Rotor shaft of a 3,000 rpm servo motor. Positions count from the mounting flange, plus to the rear.
- Output end: 38 k6 from -80 to 0, M12 centre thread, key 10 x 8 x 70.
- Seal sleeve, 40 mm bore, from 3 to 17.25 mm.
- Front bearing, 40 mm bore, 19 to 37 mm; it locates the shaft both ways.
- Rotor core with end plates, 44 mm bore, 91 to 273 mm, pressed on from the rear. Tongues 7.8 mm wide reach inward to radius 19.2.
- Rear bearing, 35 mm bore, 294 to 311 mm.
- Encoder at the rear end, 316 mm: taper 9.25 mm, 1:10, drawn in by an M5 screw.
- 140 N m peak, with 3,150 N of belt pull at -74 mm.
- The rotor runs 0.6 mm from the stator.
- 1,500 a year.

Everything from the core rearward goes on from behind, so the diameters fall that way: 50 mm collar, 44.06 mm core seat, 42 mm neck, 35 mm journal. The collar stops the front bearing on one side and the core on the other, and takes the pressing force. A circlip groove at 19 mm holds the bearing's other side.

That groove, 37.5 mm across, is the weakest section. The belt bends it with 3,150 N x 91 mm = 287 N m, or 55 MPa. The shaft turns under that pull, and the groove's sharp corners make the stress count about threefold in fatigue, some 165 MPa. C45 carries that unhardened: at this diameter it stands about 250 MPa of bending that reverses with every turn. Between the bearings the shaft bows about 0.04 mm, small against the 0.6 mm gap.

The tongue groove is 8 mm wide with its floor 19 mm from the axis. That is above the 17.5 mm radius of the rear journal, so it runs out past the neck without marking the bearing seat.

The shaft is turned from bar, its keyway milled, and all seats are ground in one holding, between the centre in the output end and a centred 1:10 plug in the encoder's taper, so that they run true together.

CAD program (build123d, mm):

```python
"""Shaft."""

from functools import cache
from math import radians, tan
from build123d import *

LEAD = 0.5  # chamfer of the collar's front edge, and half the length of the front journal's lead-in
TAP_DRILL = {3: 2.5, 4: 3.3, 5: 4.2, 6: 5, 8: 6.8, 10: 8.5, 12: 10.2}
PITCH = {3: 0.5, 4: 0.7, 5: 0.8, 6: 1, 8: 1.25, 10: 1.5, 12: 1.75}
RUN_OUT = 2.5  # pitches of drilled hole under a blind thread
FRONT_BEARING, FRONT_BEARING_Z = (40, 80, 18), 19
REAR_BEARING, REAR_BEARING_Z = (35, 72, 17), 294
CAP_Z = FRONT_BEARING_Z + FRONT_BEARING[2]
CLIP_GROOVE_D = 37.5
CLIP_GROOVE_W = 1.85
SHEET_T, SHEETS, CORE_Z = 0.5, 340, 97
CORE_L = SHEET_T * SHEETS
CORE_END = CORE_Z + CORE_L
END_D, END_L, END_THREAD, CENTRE_D = 38, 80, 28, 15
KEY_W = 10
KEY_H = 8
KEY_L = 70
KEY_DEEP = 5
COLLAR_D, CORE_SEAT_D, NECK_D, SHAFT_END, SHOULDER_FILLET = 50, 44, 42, 316, 0.4
TAPER_D, TAPER_L, TAPER, TAPER_THREAD = 9.25, 10, 0.1, 27  # encoder taper 1:10
ROTOR_PRESS = 0.06
CORE_WAY_W = 8
CORE_WAY_DEEP = 3
CORE_WAY_Z = (CORE_Z - 0.5, REAR_BEARING_Z + 1)  # centres of its ends; it runs out behind the neck
END_PLATE_T = 6
FLIP = Rot(180, 0, 0)


def half_section(points, fillets=()):
    """Half a round piece as (radius, z) corners; fillets are (corner's number, radius)."""
    with BuildSketch(Plane.XZ) as section:
        Polygon(*points, align=None)
        for k, radius in fillets:
            fillet(section.vertices().sort_by_distance((*points[k], 0))[0], radius)
    return section.sketch


def ring_section(bore, outside, z0, z1, edge=0):
    with BuildSketch(Plane.XZ) as section:
        with Locations((bore / 2, z0)):
            Rectangle((outside - bore) / 2, z1 - z0, align=Align.MIN)
        if edge:
            chamfer([v for v in section.vertices() if v.X > 0.01], edge)
    return section.sketch


@cache
def blind_hole(d, depth, drill_d, drill_depth):
    """A finished hole from z = 0 downward, with the drilled hole and its point beneath."""
    with BuildPart() as hole:
        point = drill_d / 2 * tan(radians(20))
        revolve(half_section([(0, 0), (0, -drill_depth - point), (drill_d / 2, -drill_depth), (drill_d / 2, -depth), (d / 2, -depth), (d / 2, 0)]), Axis.Z)
    return hole.part


def tapped(d, depth):
    return blind_hole(d, depth, TAP_DRILL[d], depth + RUN_OUT * PITCH[d])


def shaft_outline():
    """Shaft end, front journal, collar, core seat, neck and rear journal; the k fits stand 0.01 over."""
    end, front, collar, seat, neck, rear = END_D / 2 + 0.005, FRONT_BEARING[0] / 2 + 0.005, COLLAR_D / 2, CORE_SEAT_D / 2 + ROTOR_PRESS / 2, NECK_D / 2, REAR_BEARING[0] / 2 + 0.005
    seat_from, seat_to = CORE_Z - END_PLATE_T, CORE_END + END_PLATE_T + 1
    return [(end - 1, -END_L), (end, 1 - END_L), (end, 0), (front - 0.3, 0), (front, 2 * LEAD), (front, CAP_Z), (collar - LEAD, CAP_Z), (collar, CAP_Z + LEAD),
            (collar, seat_from), (seat, seat_from), (seat, seat_to), (neck, seat_to + 4), (neck, REAR_BEARING_Z), (rear, REAR_BEARING_Z),
            (rear, SHAFT_END - 2), (rear - 1, SHAFT_END)]


with BuildPart() as shaft:
    revolve(half_section([(0, -END_L), *shaft_outline(), (0, SHAFT_END)], [(k, SHOULDER_FILLET) for k in (3, 6, 10, 14)]), Axis.Z)
    revolve(ring_section(CLIP_GROOVE_D, COLLAR_D, FRONT_BEARING_Z - CLIP_GROOVE_W, FRONT_BEARING_Z), Axis.Z, mode=Mode.SUBTRACT)
    with BuildSketch(Plane.YZ.offset(END_D / 2 - KEY_DEEP)), Locations((0, -END_L / 2)):
        SlotOverall(KEY_L, KEY_W, rotation=90)
    extrude(amount=KEY_H, mode=Mode.SUBTRACT)
    with BuildSketch(Plane.YZ.offset(CORE_SEAT_D / 2 - CORE_WAY_DEEP)), Locations((0, sum(CORE_WAY_Z) / 2)):
        SlotCenterToCenter(CORE_WAY_Z[1] - CORE_WAY_Z[0], CORE_WAY_W, rotation=90)
    extrude(amount=2 * CORE_WAY_DEEP, mode=Mode.SUBTRACT)
    with Locations(Pos(0, 0, -END_L) * FLIP):
        add(tapped(12, END_THREAD), mode=Mode.SUBTRACT)
        CounterSinkHole(TAP_DRILL[12] / 2, CENTRE_D / 2, END_THREAD, 60)
    with Locations((0, 0, SHAFT_END)):
        add(tapped(5, TAPER_THREAD), mode=Mode.SUBTRACT)
        Cone((TAPER_D - TAPER * (TAPER_L + 2)) / 2, TAPER_D / 2, TAPER_L + 2, align=(Align.CENTER, Align.CENTER, Align.MAX), mode=Mode.SUBTRACT)

result = shaft.part
```
